Turn a shaft's rotation into the swing of a toy's legs: one crank at each end of the shaft, 200,000 a year in all. I'd like one shape for both ends.

Distances are along the shaft from its middle. The steel shaft is 4 mm thick and ends at 13.4. Each end has a flat, 1.5 mm from the axis, from 8.6 outward at least; both flats face the same way. The ABS housing gives a bearing bore of 7.15 mm between 8.9 and 12.7, and it must carry the shaft through the crank.

The leg's lever, of acetal, starts at 14.6 and is 2.4 thick. It has a slot 4.2 mm wide that needs a throw of 2.5 mm. The two legs must run half a turn apart. A clutch limits the shaft to 60 mN m, so a pin sees 24 N in mid swing. At the end of a swing the clutch can't help, and a push on the foot puts up to 167 N on the pin. 54 rpm, greased, no service.

If the pin stands at right angles to the flat, the same crank turned end for end puts its pin on the opposite side of the shaft. The flats then set the half turn by themselves, and one mould serves both ends.

I mould it in acetal, which runs well in a greased ABS bore. Against the lever it is acetal on acetal, a pair that squeaks and wears when dry, so the pin and the slot must get grease for life at assembly. A 7 mm journal starts at 9 mm and fills the housing's bearing with 0.15 play as moulded. The press on the shaft swells it by about 0.04, which leaves 0.11, and it still turns freely. Next comes a disc of 9.4 mm from 12.85 to 14.4, then a 4 mm pin that reaches 17, level with the lever's outer face. At 167 N, 1.4 mm from the disc, the pin's root sees 234/6.28 = 37 MPa, which acetal bears.

The D-shaped bore is blind and 0.06 mm under the shaft's size, so the crank is pressed on and needs no screw. Its floor at 13.4 mm meets the shaft's end and sets the depth. A chamfered mouth leads the shaft in.

The model, in CadQuery:

```python
"""Crank. The shaft's end stops on the floor of its D-shaped bore."""

import cadquery as cq

THROW = 2.5  # gives the hips 8 degrees each way
SHAFT_D = 4
PRESS = 0.06
SHAFT_X = 13.4
FLAT_Y = SHAFT_D / 2 - 0.5
CASE_IN = 8.9
JOURNAL_D = 7
JOURNAL_X = 12.7
CRANK_D, CRANK_X, CRANK_PIN_D = 9.4, 14.4, 4
LEVER_T = 2.4

start, disc, tip = CASE_IN + 0.1, JOURNAL_X + 0.15, CRANK_X + 0.2 + LEVER_T

journal = (
    cq.Workplane("YZ", origin=(start, 0, 0))
    .circle(JOURNAL_D / 2)
    .extrude(disc - start)
    .faces("<X")
    .chamfer(0.3)
)
web = cq.Workplane("YZ", origin=(disc, 0, 0)).circle(CRANK_D / 2).extrude(CRANK_X - disc)
pin = (
    cq.Workplane("YZ", origin=(CRANK_X - 0.5, 0, THROW))
    .circle(CRANK_PIN_D / 2)
    .extrude(tip - CRANK_X + 0.5)
    .faces(">X")
    .chamfer(0.3)
)

# A hole with a lead-in at its mouth.
r, edge = (SHAFT_D - PRESS) / 2, 0.4
bore = (
    cq.Workplane("XY")
    .polyline([
        (start - 0.1, 0),
        (start - 0.1, r + edge + 0.1),
        (start + edge, r),
        (SHAFT_X, r),
        (SHAFT_X, 0),
    ])
    .close()
    .revolve(360, (0, 0, 0), (1, 0, 0))
)
flat = FLAT_Y - PRESS / 2
key = (
    cq.Workplane("XY")
    .polyline([
        (start - 1, flat + 1.4),
        (start + 0.4, flat),
        (CRANK_X, flat),
        (CRANK_X, SHAFT_D),
        (start - 1, SHAFT_D),
    ])
    .close()
    .extrude(SHAFT_D, both=True)
)

crank = journal.union(web).union(pin).cut(bore.cut(key))

result = crank
```
